- Job: keep chips out of the gap under a swinging rim on a tilting machine table, where they would reach the tilt lock.
- Datum: the tilt axis, and a flat vertical casting face square to it.
- The rim has a 77 mm radius and swings through 91° right beside that face. Below it lies a fixed hollow of 90 mm radius.
- The gap is open for 17 mm out from the face. Its front mouth is about 48° forward of straight down.
- The lock's shoe fills the gap to 14 mm either side of straight down.
- The face has two M4 threads at 83 mm radius, 19° and 33° forward of straight down.
- Falling chips and coolant; no other load. 600 needed a year.

The guard must fill most of a 13 mm gap without touching the moving rim. It is a flat curved strip, laser cut from 16 mm S235 and blackened, with no bends. That fills most of the gap, both from rim to hollow and outward from the face.

Its edges lie at 78 and 88 mm radius. That leaves 1 mm to the rim, which moves, and 2 mm to the cast hollow. The ends are full rounds.

The middle line runs from 14° to 54° forward of straight down. The lower end stops about 1 mm short of the lock shoe, and the upper end reaches past the mouth of the gap, where the chips arrive. Two 4.5 mm holes match the M4 threads. With the 4 mm high screw heads sunk, the whole stands 16 mm off the face, inside the 17 mm available.

A strip of 4 mm sheet does not keep the chips out: it covers only 4 of the 17 mm out from the face, and chips pass through the other 13 mm to the lock. So the guard is 16 mm thick, which leaves 1 mm open. Its holes are drilled, with 8 mm counterbores 4 mm deep for the screw heads. That leaves 12 mm under the heads, and M4 x 20 screws reach 8 mm into the casting.

The part in OpenSCAD (millimetres):

```openscad
// Chip guard, as it lies on the casting's face: x runs to the rear, y up, z out from the face.
// The origin is 120 mm straight below the tilt axis.

$fn = 96;

AXIS_Z = 120;  // height of the tilt axis above the origin, along y
CLEAR_4 = 4.5;
HEAD_D = 8;  // counterbores for the M4 screw heads
HEAD_DEPTH = 4;
GUARD_IN = 78;
GUARD_OUT = 88;
GUARD_T = 16;  // the gap is open for 17 mm out from the face
GUARD_ARC = [216, 256];
GUARD_SCREWS = [237, 251];

TILT_AXIS = [0, AXIS_Z];
GUARD_R = (GUARD_IN + GUARD_OUT) / 2;
eps = 0.01;

function polar(r, angle, about = [0, 0]) = about + r * [cos(angle), sin(angle)];

// Points of an arc, without its last point
function arc(r, start, end, about, steps = $fn / 2) =
    [for (i = [0 : steps - 1]) polar(r, start + (end - start) * i / steps, about)];

GUARD_HOLES = [for (a = GUARD_SCREWS) polar(GUARD_R, a, TILT_AXIS)];

// Slot along an arc, with round ends
module slot_arc(r, width, start, end, about) {
    polygon(concat(
        arc(r + width / 2, start, end, about),
        arc(width / 2, end, end + 180, polar(r, end, about)),
        arc(r - width / 2, end, start, about),
        arc(width / 2, start + 180, start + 360, polar(r, start, about))
    ));
}

module guard() {
    difference() {
        linear_extrude(GUARD_T)
            slot_arc(GUARD_R, GUARD_OUT - GUARD_IN, GUARD_ARC[0], GUARD_ARC[1], TILT_AXIS);
        for (p = GUARD_HOLES)
            translate([p[0], p[1], -eps])
                cylinder(d = CLEAR_4, h = GUARD_T + 2 * eps);
        for (p = GUARD_HOLES)
            translate([p[0], p[1], GUARD_T - HEAD_DEPTH])
                cylinder(d = HEAD_D, h = HEAD_DEPTH + eps);
    }
}

guard();
```
